Two live M5 terminals on the underside of a current transformer have to be finger-safe, yet an inspector must see the connections with the guard in place. Measure from the middle of the seat plane on the housing. The screws are at ±20.5 mm and their heads reach 8 mm down with a wire lug fitted; the terminal holders round them are 11.6 wide, 20.6 deep and stand 2.8 down. Between them a housing block 27 wide and 30 deep also stands 2.8 down. It has two openings, from 4.2 to 7 mm each side of the middle and 6.4 mm deep front to back, with ledges on their outer edges 1.4 mm above the seat. Wires up to 6 mm², under 5 mm across, arrive from left and right and are connected first. The guard comes off by hand. 20,000 a year, V-0 material.

To be seen through and still meet V-0, the cover is clear PC V0, injection moulded in a polished tool. Two bays, each 18.5 x 28 mm outside and 15.5 deep with 1.5 mm walls, enclose the terminals. A shallower bridge, 10 mm deep, joins them below the housing block.

The wire entries are 6 mm wide and open at the rim, so the cover passes over wires already connected, and a finger can't enter.

Two catches, 6 mm wide and about 1.4 mm thick, rise from the bridge and hook 0.6 mm over the ledges. With about 10.2 mm of free length, the strain in passing is 1.5 x 1.4 x 0.6 / 10.2² = 1.2%, which PC stands repeatedly. The hooks' return faces slope at 60 degrees, so a straight pull releases them; the force depends strongly on friction and has to be tested. A window in the bridge beside each catch lets the mould form the hook without a slide.

The model, in CadQuery:

```python
"""Terminal cover, drawn upside down: the origin is the middle of the seat plane, and z runs down from the housing."""

from math import radians, tan
import cadquery as cq

DEPTH = 38
DRAFT, PLAY = 0.5, 0.2
BARRIER_W = 27
BARRIER_H = 2.8
COVER_W, COVER_D, COVER_H, COVER_WALL, COVER_R = 56, 28, 15.5, 1.5, 3
SIDES = (-1, 1)
BAY_W, BRIDGE_D, BRIDGE_H, ENTRY_W, ENTRY_H = 18.5, 24, 10, 6, 7.5
CATCH_X, CATCH_W, CATCH_T, BARB, BARB_L, CATCH_WINDOW, LEDGE_H = 7, 6, 1.2, 0.6, 2.8, 2, 4.2
RETURN_ANGLE = 60


def pair(x, y):
    return [(s * x, y) for s in SIDES]


def pad(places, width, height, root, tip):
    """Drafted rectangular ribs, bosses or pockets from z = root to z = tip."""
    plane = cq.Plane(origin=(0, 0, root), xDir=(1, 0, 0), normal=(0, 0, 1 if tip > root else -1))
    return cq.Workplane(plane).pushPoints(places).rect(width, height).extrude(abs(tip - root), taper=DRAFT)


def cover_form(inset=0):
    """Two bays and the bridge between them, from the open side at z = 0."""
    outline = (
        cq.Sketch()
        .rect(BAY_W - 2 * inset, COVER_D - 2 * inset)
        .vertices()
        .fillet(COVER_R - inset)
    )
    bay = (
        cq.Workplane("XY", origin=((COVER_W - BAY_W) / 2, 0, 0))
        .placeSketch(outline)
        .extrude(COVER_H - inset, taper=2 * DRAFT)
        .faces(">Z")
        .edges()
        .fillet(COVER_R - 1 - inset)
    )
    bridge = pad([(0, 0)], COVER_W - BAY_W, BRIDGE_D - 2 * inset, 0, BRIDGE_H - inset)
    return bay.union(bay.mirror("YZ")).union(bridge)


root, ledge = BRIDGE_H - COVER_WALL, BARRIER_H - LEDGE_H
part = (
    cover_form()
    .cut(cover_form(COVER_WALL))
    .cut(pad([(0, 0)], BARRIER_W + 2 * PLAY, DEPTH, 0, BARRIER_H))
)

# Wire entries
entry = cq.Sketch().trapezoid(ENTRY_W, ENTRY_H, 87).vertices(">Y").fillet(0.4 * ENTRY_W)
part = part.cut(
    cq.Workplane("YZ", origin=(0, 0, ENTRY_H / 2)).placeSketch(entry).extrude(COVER_W / 2, both=True)
)

# Two catches with a shallow lead-in and a steep return, each over a window
foot = CATCH_X - PLAY
part = part.cut(pad(pair(foot + CATCH_WINDOW / 2, 0), CATCH_WINDOW, CATCH_W + 1, BRIDGE_H, root))
catch = (
    cq.Workplane("XZ")
    .polyline([
        (foot, root), (foot - CATCH_T - PLAY, root), (foot - CATCH_T, ledge - BARB_L), (foot, ledge - BARB_L),
        (CATCH_X + BARB, ledge - BARB / tan(radians(RETURN_ANGLE))), (CATCH_X, ledge),
    ])
    .close()
    .extrude(CATCH_W / 2, both=True)
)
part = part.union(catch).union(catch.mirror("YZ"))

result = part
```
